This piece closes the underside and both ends of a tracked carrier's body, fixed between side walls 453.9 mm apart. Heights count from the ground, lengths from the carrier's middle, drive end positive: it rests on cross members with tops at 146, at -179.5, 33.5 and 246.5, carries 50 kg of batteries centred at 32, and clears two gearboxes on an axis at 494, height 180, which reach 70 down and 84 at the corners, while staying inside the tracks' 95 mm tread radius. The near face, at -379.5, fits between flanges 280.4 apart and takes a 244 x 142 cover centred at height 261, with M6 screws at height 322, 37.3 and 112 either side; the far face, at 570, takes threads M24 and M12 at height 300, 60 either side, and two M40 at 312, 150 either side; both end under bars at 348.6. It meets mud, hosing and kerbs; 300 a year.

Every seam in the underside is a place for water to get in, so both ends, the floor and the gearbox sump are one sheet: 3 mm S235, laser-cut, with six bends on the brake. Only its edges need welding to the walls, with 0.1 mm of play a side.

The floor lies flat on the cross members from -280 to 285, then drops to 100 mm above the ground, which leaves 7 mm under the gearboxes. The far corner is a facet whose outer face is 90 mm from their axis. It clears their corners by about 3 mm and stays inside the tread.

At the near end the sheet narrows to 280 mm, with corner cuts that clear the walls' bends. The cover's window is 204 x 102, leaving a 20 mm lap all round, and the M6 threads are clinch nuts because the sheet is too thin to tap well. Three 10 mm drains let out what gets in, one of them in the sump.

CAD program (build123d, mm):

```python
"""Floor pan. End panel, floor, gearbox sump and far wall in one sheet."""

import math
from build123d import *

SHEET = 3.04
BEND_R = 3.5
TUBE_WALL = 2
FIT_UP = 0.2  # gap between pieces that are welded
CUT_PLAY = 0.5  # on the diameter of a laser-cut hole, for its scatter and its paint
CLINCH_D = 8.7
SPROCKET_Y = 494
SPROCKET_Z = 180
FRAME_TOP = 146
DECK_TOP = 390
DECK_TUBE = 28.575
DECK_UNDER = DECK_TOP - SHEET - DECK_TUBE
BOSS_H = 30
SEAL_GAP = BOSS_H - DECK_TUBE + TUBE_WALL  # bosses and lugs stand this far below the tubes, and bear on the body's rim
BODY_X, BODY_NEAR, BODY_LOW = 230, -378, 163
BODY_FAR = 570
SUMP_Z = 100
SKIRT = 7
FACET_R = 90
WALL_IN, RIM_TOP = BODY_X - SHEET, DECK_UNDER - SEAL_GAP
PANEL_TOP = RIM_TOP - SHEET - BEND_R
PANEL_W, PANEL_Y, FLOOR_NEAR = 280, BODY_NEAR - 1.5, -374
RAMP_YS = (-280, 285, 390)  # where the floor turns
SUMP_MID, FAR_MID, FACET_LEG = SUMP_Z + SHEET / 2, BODY_FAR - SHEET / 2, (FACET_R - SHEET / 2) * math.sqrt(2)
FLOOR_LINE = [(PANEL_Y + SHEET / 2, PANEL_TOP), (PANEL_Y + SHEET / 2, BODY_LOW + SKIRT + SHEET / 2),
              (RAMP_YS[0], FRAME_TOP + SHEET / 2), (RAMP_YS[1], FRAME_TOP + SHEET / 2), (RAMP_YS[2], SUMP_MID),
              (SPROCKET_Y + FACET_LEG - (SPROCKET_Z - SUMP_MID), SUMP_MID), (FAR_MID, SPROCKET_Z - FACET_LEG + FAR_MID - SPROCKET_Y),
              (FAR_MID, PANEL_TOP)]  # the sheet's middle
NEAR_SLOPE = math.atan2(FLOOR_LINE[1][1] - FLOOR_LINE[2][1], FLOOR_LINE[2][0] - FLOOR_LINE[1][0])
FLOOR_SHOULDER = (FLOOR_NEAR, FLOOR_LINE[2][1] + (RAMP_YS[0] - FLOOR_NEAR) * math.tan(NEAR_SLOPE))  # where it narrows to the end panel
HATCH_W, HATCH_LOW, HATCH_TOP, HATCH_LAP = 244, 190, 332, 20
HATCH_SCREWS = [(k * (HATCH_W - HATCH_LAP) / 6, HATCH_TOP - HATCH_LAP / 2) for k in (-3, -1, 1, 3)]
WINDOW_W, WINDOW_H, WINDOW_R = HATCH_W - 2 * HATCH_LAP, HATCH_TOP - HATCH_LOW - 2 * HATCH_LAP, 8
WINDOW_Z = (HATCH_LOW + HATCH_TOP) / 2
DRAIN_D, DRAINS = 10, [(0, -225), (0, 200), (0, 500)]
SOCKET_AT, SOCKET_THREAD = (-60, 300), 24
ANTENNA_AT, ANTENNA_THREAD = (60, 300), 12
BREATHERS_AT, BREATHER_THREAD = [(-150, 312), (150, 312)], 40
FAR_HOLES = [(SOCKET_AT, SOCKET_THREAD), (ANTENNA_AT, ANTENNA_THREAD), *[(at, BREATHER_THREAD) for at in BREATHERS_AT]]
SIDES = (-1, 1)


def nearest(sketch, points):
    """The sketch's corners at those points."""
    return [sketch.vertices().sort_by_distance(p)[0] for p in points]


def folded(middle):
    """The section of a sheet that is bent along this middle line."""
    points = [Vector(p) for p in middle]
    runs = [(b - a).normalized() for a, b in zip(points, points[1:])]
    normals = [Vector(-run.Y, run.X) for run in runs]
    mitres = [(a + b) * (SHEET / 2 / (1 + a.dot(b))) for a, b in zip([normals[0], *normals], [*normals, normals[-1]])]
    turns = [math.copysign(1, a.cross(b).Z) for a, b in zip(runs, runs[1:])]
    with BuildSketch() as section:
        with BuildLine():
            Polyline(*[p + m for p, m in zip(points, mitres)], *[p - m for p, m in zip(points[::-1], mitres[::-1])], close=True)
        make_face()
        for way, radius in ((1, BEND_R), (-1, BEND_R + SHEET)):
            fillet(nearest(section, [p + m * way * t for p, m, t in zip(points[1:], mitres[1:], turns)]), radius)
    return section.sketch


section = folded(FLOOR_LINE)
with BuildPart() as pan:
    with BuildSketch(Plane.YZ):
        add(section)
    extrude(amount=WALL_IN - FIT_UP / 2, both=True)
    with Locations(Pos(0, *FLOOR_SHOULDER) * Rot(-math.degrees(NEAR_SLOPE), 0, 0)):
        with Locations(*[(side * (PANEL_W + BODY_X) / 2, 0) for side in SIDES]):
            Box(BODY_X, BODY_X, 2 * DECK_TOP, align=(Align.CENTER, Align.MAX, Align.CENTER), mode=Mode.SUBTRACT)
        with Locations(*[Pos(side * (WALL_IN - FIT_UP / 2)) * Rot(0, 0, 45) for side in SIDES]):
            Box(BEND_R, BEND_R, 2 * SHEET, mode=Mode.SUBTRACT)  # clears the bend of each wall's end flange
    with BuildSketch(Plane.XZ.offset(-PANEL_Y)):
        with Locations((0, WINDOW_Z)):
            RectangleRounded(WINDOW_W, WINDOW_H, WINDOW_R)
        with Locations(*HATCH_SCREWS):
            Circle(CLINCH_D / 2)
    extrude(amount=-SHEET, mode=Mode.SUBTRACT)
    with BuildSketch(Plane.XZ.offset(-BODY_FAR)):
        for at, d in FAR_HOLES:
            with Locations(at):
                Circle((d + CUT_PLAY) / 2)
    extrude(amount=SHEET, mode=Mode.SUBTRACT)
    with Locations(*DRAINS):
        Hole(DRAIN_D / 2)

result = pan.part
```
